A hexagon nut holds the crank arm of a fishing reel on its shaft. If it works loose at sea, the handle is lost. This part keeps the nut from turning.

- Nut: 10 mm across flats, standing on the arm's flat top. Once tight, it may point in any direction.
- Arm: aluminium, 3.5 mm thick, and may be tapped. Its flat hub has a radius of 10.2 mm round the nut, and runs on into the arm, where a window starts 12.6 mm from the nut's axis.
- Loosening torque to resist: 1 N m.
- The owner removes it with a small screwdriver, then uses a spanner on the nut.
- It is in plain view, in salt spray, and should match gold anodised parts.
- 3,000 a year.

I drop a plate over the tightened nut and screw it to the arm. A plain hexagon hole would fit only every 60 degrees, so I cut two hexagons turned by 30 degrees. The nut then needs at most 15 degrees of adjustment to meet a notch. Both are 10.24 mm across flats, which lets the plate slip on by hand.

One M2 screw, 9.5 mm from the nut's axis, holds the plate through a 2.2 mm hole. At 1 N m it takes 1,000 / 9.5 = 105 N, which 1 mm of aluminium bears easily.

The outline is a 7.9 mm radius round the nut, drawn in by tangents to 2.9 mm round the screw. That leaves 2 mm of metal outside the notches, and the tip ends at 12.4 mm, just short of the window.

It is laser cut from 5052-H32 sheet, which resists salt and anodises gold.

The part in CadQuery (millimetres):

```python
"""Lock plate."""

import math
import cadquery as cq


def polar(r, angle, about=(0, 0)):
    return about[0] + r * math.cos(math.radians(angle)), about[1] + r * math.sin(math.radians(angle))


NUT_AF = 10
LOCK_X = 9.5
LOCK_T = 1


def teardrop(big, small, length):
    """Circles of two radii, the small one along X, and their tangents."""
    lean = math.degrees(math.acos((big - small) / length))
    return (
        cq.Workplane("XY")
        .moveTo(*polar(big, -lean))
        .lineTo(*polar(small, -lean, (length, 0)))
        .threePointArc((length + small, 0), polar(small, lean, (length, 0)))
        .lineTo(*polar(big, lean))
        .threePointArc((-big, 0), polar(big, -lean))
        .close()
    )


plate = teardrop(7.9, 2.9, LOCK_X).extrude(LOCK_T)

for angle in (0, 30):
    plate = plate.cut(
        cq.Workplane("XY")
        .transformed(rotate=(0, 0, angle))
        .polygon(6, NUT_AF + 0.24, circumscribed=True)
        .extrude(LOCK_T)
    )

result = plate.cut(cq.Workplane("XY").center(LOCK_X, 0).circle(2.2 / 2).extrude(LOCK_T))
```
